The sheet-steel top cover of a wood stove lies above the hot firebox, with a fan blowing room air forward through the gap. Its sides rest on frames; its middle needs supports.

Datum: firebox top plate z = 0, door face y = 0, centreline x = 0.

- Cover's underside: z = 33.5.
- The cover starts at y = 35. It has an opening from y = 90 to 195 and a flue hole that starts at y = 289.
- Supports are wanted at x = 0 in front of the opening and at x = ±130 behind it.
- Load on one support: up to 70 N, from a stone slab and a kettle.
- The top plate may reach 350 °C. Pass little heat up and leave the air its way.
- The cover must lift off.
- Three per stove, 3,000 a year.

The support is a Z of 1.9 mm DC01 sheet, laser-cut and folded twice. Its foot is welded to the top plate and the cover simply lies on its head, so it lifts off.

Head and foot point opposite ways. The 26 mm foot is therefore not roofed over, and the torch reaches it from above. The head is 30 mm deep, which fits the 55 mm strip in front of the opening as well as the web behind it, so one part serves all three places.

It is only 40 mm wide. Air passes on both sides, and heat has just 40 × 1.9 = 76 mm² of steel to climb through. With 70 N spread over the head, the bending stress is 70 × 15 / (40 × 1.9² / 6), about 44 MPa.

The model, in CadQuery:

```python
"""Cover tab.

z = 0 is the upper face of the firebox top plate and x = 0 the tab's own middle.
y = 0 is the free edge of the head, not the door face: that edge stands 39 behind
the door face on the front tab, and 205 on the other two.
TOP and HEARTH are heights above the floor.
"""

import cadquery as cq

GA16 = 1.52
GA14 = 1.9
HEAVY = 7.94
TOP = 919
HEARTH = 426
BOX_H = 450
BOX_TOP = HEARTH + BOX_H + HEAVY

height = TOP - GA16 - BOX_TOP

# Section of sheet GA14 thick, folded at the corners to an inside radius of GA14
tab = (
    cq.Workplane("YZ")
    .moveTo(0, height - GA14)
    .lineTo(28 - GA14, height - GA14)
    .tangentArcPoint((28, height - 2 * GA14), relative=False)
    .lineTo(28, 2 * GA14)
    .tangentArcPoint((28 + 2 * GA14, 0), relative=False)
    .lineTo(54, 0)
    .lineTo(54, GA14)
    .lineTo(28 + 2 * GA14, GA14)
    .tangentArcPoint((28 + GA14, 2 * GA14), relative=False)
    .lineTo(28 + GA14, height - 2 * GA14)
    .tangentArcPoint((28 - GA14, height), relative=False)
    .lineTo(0, height)
    .close()
    .extrude(20, both=True)
)

result = tab
```
